Please close the back of the robot's column, behind the shoulder drive. Datum: where the shoulder axis (x, toward you) crosses the column's axis (z, up).

The column's rim is flat at x = 21 down to z = -52. From there it runs outward through (33, -71) toward (70, -98), so that a hand reaches the plugs low in the neck. At the rim the column is a 117 mm barrel, running into a neck about 94 mm across; carry that skin on.

Six M3 threads point along x, 8.5 mm deep, at 49°, 100° and 137° either side of straight up, each 4.8 mm inside the skin. M3 x 10 socket screws are set. A soft gasket 1.2 mm thick, with 6.4 mm eyes at the screws, is to be squeezed to 1 mm.

Inside, a 76 mm circuit board stands at x = 35, and cables bulge to x = 51 near the axis. Splashes, daily wiping. 1,500 a year.

A domed shell with a bent rim, 1,500 times a year, is a moulding. PC-ABS takes knocks and wiping. The mould opens along x, the way the screws point, so nothing needs a slide.

The skin is 2.4 mm thick, the walls round the screw pockets 1.6 mm. The dome ends at x = 56, so its inside at 53.6 clears the cables by 2.6 mm.

Each screw sits in a pocket 6.6 mm wide that runs out through the skin and widens by half a degree a side. The 5.5 mm head goes in with its key, and the core comes out. Under the head stay 4.5 mm up to the column's rim, so an M3 x 10 has 5.5 mm in the thread.

At each screw a 6.4 mm pad bridges the 1 mm gap and meets the metal. The pad stops the squeeze only while the plastic holds: PC-ABS yields near 55 MPa, and the head bears on 15 mm² of it, the pad on 23 mm². So drive each screw to 0.2 N m above what it takes to run it in. That pulls about 330 N, or 23 MPa under the head and 14 MPa on the pad. The 1.2 N m that a steel M3 bears would pull 2,000 N and crush both.

The model, in CadQuery:

```python
"""Shoulder cover."""

import math
import cadquery as cq

SHOULDER_Z = 242  # shoulder axis above the table
SEAM_X = -52  # face of the column toward the upper arm
FOOT_Z = 25 - SHOULDER_Z  # lower end of the column
COVER_WALL = 2.4
SHOULDER_BARREL = [(SEAM_X, 59), (-25, 59.9), (0, 60.3), (22, 58.5), (35, 54), (46, 45), (53, 30), (56, 0)]
COLUMN_NECK = [(0, 14, 0), (25, 37, 0), (55, 46, 0), (94, 47.8, 0), (127, 48.3, 0), (167, 50.5, 0), (-FOOT_Z, 53.3, 0)]
SHOULDER_SEAM = [(21, 90), (21, -52), (22, -52), (33, -71), (70, -98)]
GASKET_GAP = 1
SHOULDER_SCREWS = (-137, -100, -49, 49, 100, 137)
SCREW_INSET = 4.8  # from the skin
SCREW_SEAT = 4.5  # of cover under a screw head
SCREW_PAD = 6.4  # the cover stands on these pads, which limit the gasket's squeeze
POCKET_WIDTH = 6.6


def eased(rows, level=(False, False)):
    """A smooth function through rows (x, value); an end that is level has no slope."""
    xs, ys = zip(*rows)
    steps = [b - a for a, b in zip(xs, xs[1:])]
    rates = [(b - a) / h for a, b, h in zip(ys, ys[1:], steps)]
    slopes = [rates[0] * (not level[0]), *((p * k + q * h) / (h + k) for p, q, h, k in zip(rates, rates[1:], steps, steps[1:])), rates[-1] * (not level[1])]

    def value(x):
        if not xs[0] < x < xs[-1]:
            end = 0 if x <= xs[0] else -1
            return ys[end] + slopes[end] * (x - xs[end])
        k = sum(start <= x for start in xs) - 1
        h, t = steps[k], (x - xs[k]) / steps[k]
        return (1 - t) ** 2 * ((1 + 2 * t) * ys[k] + t * h * slopes[k]) + t * t * ((3 - 2 * t) * ys[k + 1] + (t - 1) * h * slopes[k + 1])

    return value


def loop(points, gap=0):
    """A smooth ring through the points. Rings that are open by a hair keep their start and sense in a loft."""
    way = ((points[1] - points[-1]) * 8 - points[2] + points[-2]) * (1 / 12)
    ring = [*points, points[0] + cq.Vector(0, gap, 0)]
    return cq.Wire.assembleEdges([cq.Edge.makeSpline(ring, tangents=[way, way], parameters=list(range(len(ring))), scale=False)])


def knee(barrel, neck, blend, way, wall):
    """One loft from a neck along z (way: 1 up, -1 down) round to a barrel along x. Its sections fan about the inner corner.
    With a wall it is the room inside."""
    reach = eased([(math.atan2(r, x), math.hypot(x, r)) for x, r in barrel[::-1] if x >= 0], (True, True))
    taper = eased([row for row in barrel if row[0] <= 0], (False, True))
    radius, side = eased([(z, r) for z, r, _ in neck]), eased([(z, y) for z, _, y in neck])
    face, corner, end = barrel[0][0], barrel[0][1] + 5, neck[-1][0]

    def outside(x, y, z):
        r = math.hypot(y, z)
        a = math.hypot(x, r) - reach(math.atan2(r, x)) if x > 0 else r - taper(x)
        b = (math.hypot(x, y - side(z)) - radius(z)) / math.hypot(1, radius(z + 0.5) - radius(z - 0.5))
        width = 4 + (blend - 4) * max(1 - (min(x, 0) / face) ** 2, 0)
        return min(a, b) - width / 6 * max(1 - abs(a - b) / width, 0) ** 3

    sections = []
    for k in range(29):
        t = k / 28
        pivot = corner + (end - corner) * max(1 - t / 0.66, 0) ** 2
        tilt = math.pi / 2 * (t ** 3 * (2.2 - 1.2 * t))
        middle = -face + (corner + face) * math.sin(tilt) + 10 * math.sin(2 * tilt)
        centre = side(pivot - middle * math.sin(tilt)) * math.cos(tilt)
        points = []
        for turn in (math.radians(10 * n + 180) for n in range(36)):
            near, far = 0, 120
            for _ in range(22):
                s = (near + far) / 2
                out = middle + s * math.cos(turn)
                p = (face + out * math.cos(tilt), centre + s * math.sin(turn), pivot - out * math.sin(tilt))
                near, far = (s, far) if out > 0 and outside(*p) < 0 else (near, s)
            normal = cq.Vector(*(outside(*(v + 0.05 * (i == j) for j, v in enumerate(p))) - outside(*p) for i in range(3))).normalized()
            inset = cq.Vector(normal.x * (k < 28), normal.y, normal.z * (k > 0)) * wall
            x, y, z = (cq.Vector(*p) - inset).toTuple()
            points.append(cq.Vector(x, y, way * z))
        sections.append(points)
    loft = cq.Solid.makeLoft([loop(points, 4e-7) for points in sections])
    skin = cq.Workplane(obj=loft).faces("not %PLANE").val()
    ends = [cq.Face.makeFromWires(loop(points)) for points in (sections[0], sections[-1])]
    return cq.Solid.makeSolid(cq.Shell.makeShell([skin, *ends])).fix()


def column_body(wall=0):
    return knee(SHOULDER_BARREL, COLUMN_NECK, 34, -1, wall)


def polar(radius, angle):
    return radius * math.cos(math.radians(angle)), radius * math.sin(math.radians(angle))


def drum(plane, diameter, z0, z1):
    return cq.Workplane(plane).workplane(offset=z0).circle(diameter / 2).extrude(z1 - z0)


def cover_side(seam, gap=GASKET_GAP):
    """All that lies more than a gap beyond a seam."""
    corners = [cq.Vector(*corner) for corner in seam]
    normals = [cq.Vector(-way.y, way.x) for way in ((b - a).normalized() for a, b in zip(corners, corners[1:]))]
    shifts = [(a + b) * (1 / (1 + a.dot(b))) for a, b in zip(normals[:1] + normals, normals + normals[-1:])]
    edge = [(corner + shift * gap).toTuple()[:2] for corner, shift in zip(corners, shifts)]
    far, back = 250, 3 * edge[0][1]
    outline = [(edge[0][0], back), *edge[1:], (far, edge[-1][1]), (far, back)]
    return cq.Workplane("XZ").polyline(outline).close().extrude(200, both=True)


def screw_spot(body, origin, way, axis):
    """A cover screw, where a ray in the seam's plane meets the skin: a plane with x outward and z toward the cover."""
    origin, way, axis = cq.Vector(*origin), cq.Vector(*way), cq.Vector(*axis)
    ray = cq.Edge.makeLine(origin, origin + way * 200).intersect(body)
    point = max((vertex.Center() for vertex in ray.Vertices()), key=lambda hit: (hit - origin).dot(way))
    normal = cq.Workplane(obj=body).faces("not %PLANE").val().normalAt(point)
    out = (normal - axis * normal.dot(axis)).normalized()
    return cq.Plane(tuple(round(v, 1) for v in (point - out * SCREW_INSET).toTuple()), out, axis)


def spots_about_x(body, x, z, angles):
    return [screw_spot(body, (x, 0, z), (0, *polar(1, a + 90)), (math.copysign(1, x), 0, 0)) for a in angles]


def lug(spot, width, z0, z1, draft=0.5):
    """A round-nosed bar along a cover screw that runs out through the skin and widens from z0 to z1."""
    a = width / 2
    b = a + abs(z1 - z0) * math.tan(math.radians(draft))
    return (
        cq.Workplane(spot)
        .workplane(offset=z0)
        .moveTo(0, a).threePointArc((-a, 0), (0, -a)).lineTo(14, -a).lineTo(14, a).close()
        .workplane(offset=z1 - z0)
        .moveTo(0, b).threePointArc((-b, 0), (0, -b)).lineTo(14, -b).lineTo(14, b).close()
        .loft(ruled=True)
    )


def clearance(screw):
    return {2.5: 2.9, 3: 3.4, 4: 4.5, 5: 5.5, 6: 6.6, 8: 9}[screw]


body = column_body()
outside = cq.Workplane(obj=body).intersect(cover_side(SHOULDER_SEAM))
spots = spots_about_x(body, SHOULDER_SEAM[0][0], 0, SHOULDER_SCREWS)
width = POCKET_WIDTH
hole = clearance(3)
room = column_body(COVER_WALL).cut(*[lug(spot, width + 3.2, 0, 75).val() for spot in spots])

shell = outside.cut(cq.Workplane(obj=room))
for spot in spots:
    shell = (
        shell.cut(lug(spot, width, SCREW_SEAT, 75))
        .union(drum(spot, SCREW_PAD, 0, GASKET_GAP + 0.5))
        .cut(drum(spot, hole, 0, SCREW_SEAT + 1))
    )

result = shell
```
